Each corner of a lifting deck rests on a cam through a track roller. Design the part that holds the roller under the deck. Datum: the underside of the deck's 40 mm wide cross tube; x along the cam shaft, y toward the robot's rear.

- Tube: 3 mm wall, 6 mm corner radii, two 9 mm holes at x = ±17, y = 0, for M8 x 16 screws from inside.
- Roller: 17 mm bore, 40 outside, 21 wide, axis 34 mm below. Its pin must not turn or wander.
- Cam: 20 mm wide, its rim 20 mm below the roller's axis.
- Safety hook: a 10 mm plate lying at datum level, with one M5 screw at y = 32, x = 17 or -17 by corner. Its arm hangs down behind y = 41. Pull up to 0.4 kN.

Load is 5 kN down, with 1.7 kN along y at mid-stroke. 200 a year.

I mill it from a solid C45 block, 47 x 58 x 46 mm, and drill the pin's hole through both cheeks at once, so it stays in line.

The gap is 21.4 mm, for a 21 mm roller, between cheeks 12.8 mm thick. The two M8 threads run down into the cheeks, which gives them 16 mm without touching the roller's space. The 12 mm web clears the roller by 2 mm. The cheeks end 12 mm below the axis, above the cam's rim.

The side load tips the fork with 1.7 kN x 34 mm = 58 N m. The 5 kN pressing on the tube's 28 mm flat resists with 5 x 14 = 70 N m, so the fork wouldn't tip right over even without the screws. But the joint would gape at one edge from 5 x 28 / 6 = 23 N m on. To stay closed at 58 N m it needs 58 / (28 / 6) = 12.4 kN, so the screws must add 7.4 kN, or 3.7 each. An M8 of class 8.8, tightened in full, gives over 15.

The web runs on to y = 41 as a ledge for the hook, with an M5 thread on either side, so one fork fits all four corners. A set screw through one cheek holds the pin.

CAD program (CadQuery, mm):

```python
"""Roller fork. Its web reaches rearward as a ledge, with a thread for the hook on either side."""

import cadquery as cq

PITCH = {3: 0.5, 4: 0.7, 5: 0.8, 6: 1, 8: 1.25, 10: 1.5}  # metric coarse threads
LEAD_IN = 0.5
DECK_Z = 214
DECK_T = 3
STROKE = 40
CAM_Z = 95
CAM_D = 84
EAR_SPAN = 76
THROW = STROKE / 2
FORK_THREAD = 16
ROLLER = (17, 40, 21)  # NATR 17 yoke roller
ROLLER_Z = CAM_Z - THROW + CAM_D / 2 + ROLLER[1] / 2
TUBE = 40
TUBE_Z = DECK_Z - DECK_T - TUBE  # underside of the deck frame
FORK_W = 47
FORK_D = 34
FORK_GAP = 21.4
FORK_BELOW = 12
FORK_WEB = 12
FORK_SCREWS = 34
FORK_PIN_Z, FORK_LEDGE = ROLLER_Z - TUBE_Z, EAR_SPAN / 2 + 3
HOOK_SCREW_Y = 32


def tap(body, m, depth):
    """Blind threads, drilled three pitches deeper."""
    return body.cboreHole(round(m - PITCH[m] + 0.01, 1), m, depth, depth + 3 * PITCH[m])


height = FORK_BELOW - FORK_PIN_Z
fork = (
    cq.Workplane("XY")
    .rect(FORK_W, FORK_D)
    .extrude(-height)
    .center(0, FORK_LEDGE / 2)
    .rect(FORK_W, FORK_LEDGE)
    .extrude(-FORK_WEB)
    .faces(">Z")
    .workplane(origin=(0, HOOK_SCREW_Y, 0))
    .rarray(FORK_SCREWS, 1, 2, 1)
    .hole(5, FORK_WEB)
    .faces("<Z")
    .workplane(origin=(0, 0, 0))
    .rect(FORK_GAP, FORK_D)
    .cutBlind(-(height - FORK_WEB))
    .faces("<X")
    .workplane(origin=(0, 0, FORK_PIN_Z))
    .cskHole(ROLLER[0], ROLLER[0] + 2 * LEAD_IN, 90)
)
fork = tap(
    fork.faces(">Z").workplane(origin=(0, 0, 0)).rarray(FORK_SCREWS, 1, 2, 1),
    8,
    FORK_THREAD,
)
fork = fork.cut(
    cq.Workplane("XZ").center(FORK_SCREWS / 2, FORK_PIN_Z).circle(5 / 2).extrude(FORK_D)
)

result = fork
```
